The head of a service robot comes off for repair. This part stays in the head and plugs into the neck. One each, 200 a year.

Datum: the mouth of the neck's cup, on its axis.

- Cup: bore 70 mm, outside 77 mm. Three M3 x 12 screws come in radially 6 below the mouth, at the rear and 60 degrees to each side of it. Their tips reach a radius of 30 mm.
- Head: a plastic shell with a bore of 80 mm, 11 deep, to which the part is bonded.
- On top stands a lamp bracket, held by two M3 screws 20 apart, 10 ahead of the axis.
- A thin cable with its plug needs a 12 mm passage, 18 behind the axis.

Someone may push the crown, 238 above the mouth, with 45 N. The head must neither rock nor turn.

Everything round here shares one axis, so I turn the part from 6061 bar as an inverted cup. The collar is 79.7 mm in diameter and 11 high. It fills the head's bore with 0.15 mm for adhesive, and its shoulder rests on the rim of the neck.

Below it a plug enters the 70 mm bore by 20 mm, of which the chamfers on plug and cup leave 18 mm to bear. The push on the crown makes 45 x 0.238 = 10.7 N m. Taken by the plug's length alone that is about 590 N on the rim, little for aluminium. The three screws stop the head from lifting and turning. They can't be relied on against rocking, since they pull only 6 mm below the mouth. So the fit has to be close. A plug of 69.6 mm would have 0.4 mm of play, which lets the crown move by up to 0.4 / 18 x 238 = 5.3 mm: too much. I turn the plug to 70 g6, which is 69.971 to 69.990 mm, and ask the cup's designer to bore its upper 20 mm to 70 H7. That leaves at most 0.06 mm of play, or 0.8 mm at the crown. It may also be as little as 0.01 mm, so the three threads are deburred and the plug is greased, and the head still comes off.

Those screws need thread, so the inside is bored to only 58 mm. That leaves a wall of 6 mm, of which the screws use about 4.8.

The top is closed by a floor 6 mm thick, with two M3 threads for the lamp bracket and the 12 mm hole for the cable. A chamfer on the plug's lower edge helps it in.

The part in FreeCAD (millimetres):

```python
"""Neck spigot. The mouth of the neck's cup lies at z = 322 (NECK_H), its axis is z, and the front is toward -y."""

import math
import FreeCAD as App
import Part
from FreeCAD import Vector

LAP_BOND = 0.15
NECK_H = 322
NECK_D = 84
NAPE_H = 316
NAPE_ANGLES = (30, 90, 150)
SOCKET_BORE = 70
SOCKET_FLOOR = 6
NECK_WAY = 12
SPIGOT_L, SPIGOT_COLLAR, SPIGOT_BORE, SPIGOT_WAY_Y = 20, 11, 58, 18
SPIGOT_PLAY = 0.02  # the plug is 70 g6, drawn at the middle of its tolerance, in a bore of 70 H7
NECK_BORE = 80  # routed in the head; the spigot stops on its floor
EYE_FOOT_Y = -10
EYE_SCREWS = 20

LEFT = Vector(1, 0, 0)
UP = Vector(0, 0, 1)


def pierce(solid, places, d, depth=8):
    """Holes through a shell, each square to its face."""
    return solid.cut([Part.makeCylinder(d / 2, 2 * depth, point - normal * depth, normal) for point, normal in places])


def nape_screws():
    normals = [App.Rotation(UP, a).multVec(LEFT) for a in NAPE_ANGLES]
    return [(normal * (NECK_D / 2) + UP * NAPE_H, normal) for normal in normals]


def drill(solid, places, d):
    """Holes along z through all that is there."""
    return solid.cut([Part.makeCylinder(d / 2, 2000, Vector(x, y, -1000)) for x, y in places])


def pair(x, y):
    return [(x, y), (-x, y)]


def spigot_profile():
    """Inside and outside, as a face in the XZ plane."""
    plug, collar, low, high = (SOCKET_BORE - SPIGOT_PLAY) / 2, NECK_BORE / 2 - LAP_BOND, NECK_H - SPIGOT_L, NECK_H + SPIGOT_COLLAR
    bore, floor, radius = SPIGOT_BORE / 2, high - SOCKET_FLOOR, 2
    outline = Part.makePolygon([Vector(x, 0, z) for x, z in [
        (bore, floor - radius), (bore, low + 0.5), (bore + 0.5, low),
        (plug - 1, low), (plug, low + 1), (plug, NECK_H), (collar, NECK_H), (collar, high - 0.3), (collar - 0.3, high),
        (0, high), (0, floor), (bore - radius, floor)]])
    bend = radius * (1 - math.sqrt(0.5))
    corner = Part.Arc(Vector(bore - radius, 0, floor), Vector(bore - bend, 0, floor - bend), Vector(bore, 0, floor - radius))
    return Part.Face(Part.Wire(outline.Edges + [corner.toShape()]))


spigot = spigot_profile().revolve(Vector(0, 0, 0), UP, 360)
spigot = drill(spigot, [(0, SPIGOT_WAY_Y)], NECK_WAY)
spigot = drill(spigot, pair(EYE_SCREWS / 2, EYE_FOOT_Y), 3)
spigot = pierce(spigot, nape_screws(), 3, 15)

result = spigot
Part.show(result)
```
